Where a bottle chute meets the side of a conveyor bed, something has to hang the chute's head on the bed, across a gap. The gap is 7.9 mm wide, between the chute's head edge and the bed's vertical side. Bottles 106 mm across slide over it, so the top must be level with the running surfaces on both sides. The bed has three M4 threads 40 mm apart, 18.8 mm below that surface. The chute's metal floor is 1.9 mm thick and lies under 3 mm of plastic; screws are driven from below it. About 100 N hangs here, half of the chute with its gate and bottles. The place is wet, and the chute comes off for cleaning. Fifty a year.

A plain bar does it: stainless 304 flat, whose stock thickness of 7.94 mm fills the gap as it comes. It's sawn to 104 mm and drilled.

The bar is 25.4 mm high. Its top fills the middle 104 mm of the gap, level with the surfaces on both sides. Beyond its ends the gap stays open, and a 106 mm base spans it. The three 4.5 mm holes sit low, 18.8 mm from the top. That puts a 7.6 mm screw head 10 mm below the chute's metal floor, where a driver gets at it.

The outer holes are 12 mm from the ends. Three screws share 100 N, 33 N each, so strength decides nothing here; their 80 mm spread keeps the chute's head from twisting when the gate swings. The chute's sheet is welded along the bar's face, and taking out the three screws frees the chute's head.

The part in CadQuery (millimetres):

```python
"""Cleat."""

import cadquery as cq

p5 = 7.94
inch = 25.4
CLEAR = {3: 3.4, 4: 4.5, 5: 5.5, 6: 6.6, 8: 9, 10: 11, 12: 13.5}  # ISO 273 medium
band_t = 1.2
lane_z = 1410
slide_high = lane_z - band_t
cleat_l = 104
cleat_screws = (-40, 0, 40)
cleat_z = 1390

cleat = (
    cq.Workplane("XY", origin=(0, 0, -inch))
    .box(cleat_l, p5, inch, centered=(True, False, False))
    .copyWorkplane(cq.Workplane("XZ"))
    .pushPoints([(x, cleat_z - slide_high) for x in cleat_screws])
    .hole(CLEAR[4])
)

result = cleat
```
